The front link of a welding robot joins a round tube to a wrist that is carried on one side. A welding hose leaves the tube on its axis and must stay free.

Datum: tube axis at the joint, x away from the wrist, y to the drive side, z up.
- Tube flange: 152 mm across, 104 mm spigot 4 mm high, eight M6 on a 134 mm circle, a 6 mm pin at 67 mm radius.
- Wrist reducer: axis along y at x = -435, flange seat at y = 66 facing the hose; 62 mm body, eight M3 on a 71 mm circle.
- Two 40 mm motors lie along y at z = 66, x = -104 and -51, mounting faces at y = 72 and 78, and reach 114 mm back from these over the hose. Each hangs on a plate with three M4 screws and drives a belt to the wrist axis, at y = 84 and 97.
- Hose: 36 mm, clamped on a spigot that two M4 screws 56 mm apart hold to this part. Its guide takes two M4 screws at x = -306, on a pad at y = 49.
- Motor leads, 9 and 7 mm: they come through the tube and turn off into the belt case, where two M4 screws hold their plugs and an M6 their clip.
- Wrist's stop buffer: M8 at x = -361.5, y = 51, z = 0.
- Peak torques: 80 N m about the tube axis, 43 N m about the wrist axis.
- A removable cover, matched to this part, encloses the belts.
- 400 a year; no permanent mould.

The hose needs the centre line, so the structure moves aside. A belt case runs along the drive side from y = 51 to 94 mm, and a short ring 152 mm across brings the load back to the tube's axis. The hose starts at a 36 mm hole in the ring's 8 mm end wall.

It is sand-cast in A356, which is light at the end of the arm and needs no permanent mould. The case opens towards the cover, so one core forms its inside. The floor is 6 mm thick, and the outer walls have 1.5° draft.

An open channel twists easily under 80 N m. The cover therefore works as the fourth wall, on nine M5 screws and three 6 mm dowels. Each screw has a cast boss, and three of the bosses also take a dowel.

Near the ring the case deepens into a well, which houses the motors above the hose. The cover's face, the motor pads, the reducer's seat and the ring are milled. A boss takes an M8 screw for the wrist's stop buffer.

The part in build123d (millimetres):

```python
"""Forearm. The axes point as in the brief, but the origin lies further back on the tube's axis: the joint is at x = -415 and the wrist at x = -850."""

import functools
import math
from build123d import *

ELBOW_RISE = 240  # from the elbow's axis up to the tube's; of J4_SEAT only x counts here
FOREARM_LENGTH = 850  # along the tube's axis, from the origin to the wrist centre
BEND = 127
DRAFT, LEAD_IN = 1.5, 0.5
PITCH = {3: 0.5, 4: 0.7, 5: 0.8, 6: 1, 8: 1.25, 10: 1.5, 12: 1.5, 16: 2}
GAUGE_D, GAUGE_DEPTH = 4, 6  # a pair of holes across each joint takes the mastering gauge in the parked pose


def ring(circle, count, start=0):
    return [(circle / 2 * math.cos(math.radians(start + k * 360 / count)), circle / 2 * math.sin(math.radians(start + k * 360 / count))) for k in range(count)]


def grid(width, height, u=0, v=0):
    return [(u + i * width / 2, v + j * height / 2) for i, j in ((-1, -1), (1, -1), (1, 1), (-1, 1))]


class Sizes:
    """The named sizes of a unit that comes in several sizes."""

    def __init__(self, **sizes):
        self.__dict__.update(sizes)


WAVE_17 = Sizes(body=62, back=12, flange_d=80, flange=6, bolts=ring(71, 8, 22.5), screw=3, out_d=52, out=18, out_bolts=ring(42, 8, 22.5), out_screw=3, out_tap=8,
                shaft=24, bore=19, input_d=24, input=23, input_bolts=[], pilot=30, dowel=3, dowel_l=8, dowel_spot=(21, 0))
PILOT_DEPTH = 4
DOWEL_GRIP = 0.02
J4_SEAT = Plane((-200, 0, ELBOW_RISE), x_dir=(0, 0, -1), z_dir=(-1, 0, 0))
J5_SPAN = 337.5
J6_SPAN = 390
TUBE_END = 215
RING_R = 76
RING_L = 31
RING_PILOT = 104
RING_BOLTS = ring(134, 8, 22.5)
RING_DOWEL, RING_DOWEL_D, RING_DOWEL_L = (67, 0), 6, 16
NECK_R = 58
NECK_WALL = 8
RING_X = J4_SEAT.origin.X - TUBE_END
BEAM_INNER, BEAM_FACE, BEAM_WALL, WRIST_R = 51, 94, 6, 46
BEAM = [(RING_X - 2, -50, 8), (RING_X - 2, 98, 8), (-555, 98, 120), (-630, 77, 300), (-740, 59, 400), (-FOREARM_LENGTH - WRIST_R, 41, 45),
        (-FOREARM_LENGTH - WRIST_R, -55, 45), (-760, -30, 200), (-650, -31, 400), (-470, -50, 100)]
WELL_Z, WELL_NEAR, WELL_EDGE = 66, -49, 5
WELL_PLAN = [(RING_X, 100, 0), (RING_X, WELL_NEAR, 0), (-561, WELL_NEAR, 6), (-573, 12, 20), (-680, 56, 0), (-680, 100, 0)]
KEEL_PLAN = [(RING_X, 100, 0), (RING_X, 12, 0), (-520, 26, 20), (-680, 56, 0), (-680, 100, 0)]
J5_SEAT = Plane((-FOREARM_LENGTH, 66, 0), x_dir=(1, 0, 0), z_dir=(0, -1, 0))
J5_MOTOR_Y, J6_MOTOR_Y = 72, 78
MOTOR_PLATE_SCREWS = [(-15, -33), (15, -33), (0, -43)]
WRIST_PLUGS, WRIST_CLIP = [(-518, -26), (-478, -26)], (-461, -26)  # the wrist leads are clipped, and part, on the floor of the belt case
COVER_BOSS = 13
COVER_SCREWS = [(-760, 49), (-690, -22), (-815, -31), (-427, 87), (-427, -39), (-562, 88), (-554, -32), (-830, 40), (-887, -6)]  # each boss 3.5 or more from the belts
COVER_DOWELS = [(-772, 48), (-702, -22), (-803, -29)]
COVER_DOWEL_D = 6
COVER_DOWEL_GRIP = 10
HOSE_HOLE = 36
SPIGOT_SPAN = 56
RING_WALL = 8
J5_STOP = (73.5 - FOREARM_LENGTH, 0)
J5_BOSS_H = 23
GUIDE_X = -700
GUIDE_Y = 49
BLOCK_L = 28
BLOCK_SCREWS = [(-21, -3), (-21, -16)]


def side(y):
    """The plane at y as seen from the side: x to the right, z up."""
    return Plane.XZ.offset(-y)


def outline(corners):
    """A face through corners (u, v, radius)."""
    edges, ends = [], []
    for (a, b, c) in zip(corners[-1:] + corners[:-1], corners, corners[1:] + corners[:1]):
        p, radius = Vector(*b[:2]), b[2]
        back, on = (Vector(*a[:2]) - p).normalized(), (Vector(*c[:2]) - p).normalized()
        half = math.radians(back.get_angle(on)) / 2
        ends.append((p + back * radius / math.tan(half), p + on * radius / math.tan(half), p + (back + on).normalized() * (radius / math.sin(half) - radius)))
    for (start, end, middle), following in zip(ends, ends[1:] + ends[:1]):
        if (start - end).length > 1e-6:
            edges.append(Edge.make_three_point_arc(start, middle, end))
        if (following[0] - end).length > 1e-6:
            edges.append(Edge.make_line(end, following[0]))
    return Face(Wire(edges))


def inset(corners, by):
    """The corners of the outline that lies so far inside."""
    turn = math.copysign(1, sum(a[0] * b[1] - b[0] * a[1] for a, b in zip(corners, corners[1:] + corners[:1])))
    moved = []
    for a, b, c in zip(corners[-1:] + corners[:-1], corners, corners[1:] + corners[:1]):
        one, two = (Vector(*b[:2]) - Vector(*a[:2])).normalized(), (Vector(*c[:2]) - Vector(*b[:2])).normalized()
        inward = Vector(-one.Y - two.Y, one.X + two.X) * (turn / (1 + one.dot(two)))
        convex = math.copysign(1, one.cross(two).Z * turn)
        moved.append((b[0] + inward.X * by, b[1] + inward.Y * by, b[2] and max(b[2] - convex * by, 2)))
    return moved


def box(width, height, radius, u=0, v=0):
    return [(*corner, radius) for corner in grid(width, height, u, v)]


def oblong(a, b, radius):
    """The corners of a slot from centre a to centre b."""
    along = (Vector(*b) - Vector(*a)).normalized() * radius
    across = Vector(-along.Y, along.X)
    return [(p.X, p.Y, radius) for p in (Vector(*a) - along - across, Vector(*b) + along - across, Vector(*b) + along + across, Vector(*a) - along + across)]


def prism(plane, corners, z0, z1):
    return Solid.extrude(plane.offset(z0) * outline(corners), plane.z_dir * (z1 - z0))


def hollow(plane, corners, z0, z1, edge):
    """A cored room: a prism with all its edges rounded."""
    solid = prism(plane, [(u, v, max(r, edge + 1)) for u, v, r in corners], z0, z1)
    return solid.fillet(edge, [e for e in solid.edges() if min(abs(plane.to_local_coords(e.center()).Z - z) for z in (z0, z1)) < 0.01])


def drafted(plane, corners, z0, z1, edge=0):
    """A prism that narrows from the parting at z0 to z1, where its edge is rounded."""
    far = inset(corners, abs(z1 - z0) * math.tan(math.radians(DRAFT)))
    solid = Solid.make_loft([(plane.offset(z) * outline(c)).outer_wire() for z, c in ((z0, corners), (z1, far))], ruled=True)
    return solid.fillet(edge, [e for e in solid.edges() if abs(plane.to_local_coords(e.center()).Z - z1) < 0.01]) if edge else solid


def rod(plane, diameter, z0, z1, spot=(0, 0)):
    return Solid.make_cylinder(diameter / 2, abs(z1 - z0), Plane(plane.from_local_coords((*spot, min(z0, z1))), x_dir=plane.x_dir, z_dir=plane.z_dir))


def turned(profile, plane=Plane.XY):
    """The solid of a profile (r, z) or (r, z, corner radius) about the plane's normal."""
    face = Plane.XZ * outline([(*p, 0)[:3] for p in profile])
    return plane * Solid.revolve(face, 360, Axis.Z)


def cut(*solids):
    add(list(solids), mode=Mode.SUBTRACT)


def holes(plane, diameter, z0, z1, spots=((0, 0),)):
    cut(*[rod(plane, diameter, z0, z1, spot) for spot in spots])


def seat(plane, diameter, mouth, floor, spot=(0, 0)):
    """A bore that fits, with a lead-in at its mouth."""
    r, way = diameter / 2, math.copysign(LEAD_IN, floor - mouth)
    cut(turned([(0, mouth), (r + LEAD_IN, mouth), (r, mouth + way), (r, floor), (0, floor)], plane.shift_origin(plane.from_local_coords(spot))))


def tapped(plane, size, mouth, engaged, spots):
    """Blind threads for screws that go so far in (negative: down), with room for the tap's lead."""
    holes(plane, size, mouth, mouth + engaged + math.copysign(math.ceil(3.5 * PITCH[size]), engaged), spots)


def radial(plane, radius, angle, z):
    """The plane that looks outward at a radius, an angle and a level about another's normal."""
    return Plane(plane.location * Rot(0, 0, angle) * Pos(radius, 0, z) * Rot(0, 90, 0))


def gauge_holes(*planes):
    cut(*[rod(plane, GAUGE_D, 3, -GAUGE_DEPTH) for plane in planes])


RING = Plane((RING_X, 0, 0), x_dir=(0, 0, -1), z_dir=(-1, 0, 0))
J5_MOTOR_X, J6_MOTOR_X = (-FOREARM_LENGTH + math.sqrt(span ** 2 - WELL_Z ** 2) for span in (J5_SPAN, J6_SPAN))
GUIDE_PAD = box(BLOCK_L + 4, 30, 4, GUIDE_X - BLOCK_L / 2, -9)
MOTOR_PADS = [(J5_MOTOR_X, J5_MOTOR_Y), (J6_MOTOR_X, J6_MOTOR_Y)]
RING_SPIGOT_SCREWS = ring(SPIGOT_SPAN, 2, 90)
CASE_FLOOR, FOREARM_GAUGE = side(BEAM_INNER + BEAM_WALL), radial(J5_SEAT, WRIST_R - 3, BEND, -6)


@functools.cache
def forearm_skin():
    with BuildPart() as skin:
        add(drafted(side(0), BEAM, -BEAM_FACE, -BEAM_INNER, edge=4))
        shadow = drafted(side(0), inset(BEAM, 0.6), -BEAM_FACE + 1, -WELL_NEAR + 10)
        well = (shadow & prism(Plane.XY, WELL_PLAN, 0, 110) & drafted(side(0), box(400, 90, 0, -550, WELL_Z + 14), -BEAM_FACE, -WELL_NEAR + 10)).solid()
        rims = [e for e in well.edges() if e.center().Y < 25 and e.bounding_box().size.Z < 12 and e.center().X < RING_X - 20]
        add(well.fillet(WELL_EDGE, rims))
        add(shadow & prism(Plane.XY, KEEL_PLAN, -70, 0) & drafted(side(0), box(400, 60, 0, -550, -50), -BEAM_FACE, 0))
        add(turned([(0, 0), (RING_R, 0), (RING_R - 1, RING_L, 9), (0, RING_L)], RING))
        add(drafted(side(0), GUIDE_PAD, -BEAM_INNER - 2, -GUIDE_Y))
    return skin.part


@functools.cache
def forearm_room():
    """The belt case, the motor well and the way from the tube"""
    with BuildPart() as room:
        add(hollow(side(0), inset(BEAM, BEAM_WALL + 0.5), -BEAM_FACE - 8, -BEAM_INNER - BEAM_WALL, 3))
        cut(prism(RING, box(240, 240, 0), 0, 22), rod(J5_SEAT, 2 * WRIST_R + 6, -WAVE_17.back + 1, 20))
        cut(*[prism(side(0), oblong(*pair, COVER_BOSS / 2), -BEAM_FACE - 9, -BEAM_INNER) for pair in zip(COVER_SCREWS, COVER_DOWELS)])
        cut(*[rod(side(0), COVER_BOSS, -BEAM_FACE - 9, -BEAM_INNER, spot) for spot in COVER_SCREWS[3:]])
        cut(*[prism(side(0), box(44, 28, 4, x, WELL_Z - 36), -y, -BEAM_INNER) for x, y in MOTOR_PADS])
        cut(rod(side(BEAM_INNER), 18, 0, -J5_BOSS_H, J5_STOP))
        add(prism(side(0), box(111, 44, 3, (J5_MOTOR_X + J6_MOTOR_X) / 2, WELL_Z), -BEAM_FACE, -WELL_NEAR - 5))
        add(turned([(0, -6), (NECK_R - NECK_WALL - 2, -6), (NECK_R - NECK_WALL - 2, RING_L - RING_WALL, 4), (HOSE_HOLE / 2, RING_L - RING_WALL), (HOSE_HOLE / 2, RING_L + 6), (0, RING_L + 6)], RING))
        add(prism(RING, box(32, 38, 4, 3, -53), 6, RING_L - RING_WALL + 2) + prism(RING, box(32, 18, 4, 3, -66), 6, RING_L))
    return room.part


unit = WAVE_17
with BuildPart() as forearm:
    add(forearm_skin())
    cut(forearm_room())
    holes(J5_SEAT, unit.flange_d + 2, 0, 20)
    seat(J5_SEAT, unit.body, 0, -unit.back)
    tapped(J5_SEAT, 3, 0, -6, unit.bolts)
    seat(RING, RING_PILOT, 0, PILOT_DEPTH + 1)
    tapped(RING, 6, 0, 13, RING_BOLTS)
    holes(RING, RING_DOWEL_D - DOWEL_GRIP, 0, RING_DOWEL_L / 2 + 1, [RING_DOWEL])
    tapped(side(BEAM_INNER), 8, 0, -14, [J5_STOP])
    tapped(CASE_FLOOR, 4, 0, 7, WRIST_PLUGS)
    tapped(CASE_FLOOR, 6, 0, 9, [WRIST_CLIP])
    holes(RING, 4, RING_L - RING_WALL, RING_L, RING_SPIGOT_SCREWS)
    gauge_holes(FOREARM_GAUGE)
    tapped(side(BEAM_FACE), 5, 0, 15, COVER_SCREWS)
    holes(side(BEAM_FACE), COVER_DOWEL_D - DOWEL_GRIP, 0, COVER_DOWEL_GRIP + 1, COVER_DOWELS)
    for x, y in MOTOR_PADS:
        tapped(side(y), 4, 0, 7, [(x + u, WELL_Z + v) for u, v in MOTOR_PLATE_SCREWS])
    holes(side(GUIDE_Y), 4, 0, -10, [(GUIDE_X + u, v) for u, v in BLOCK_SCREWS])

result = forearm.part
```
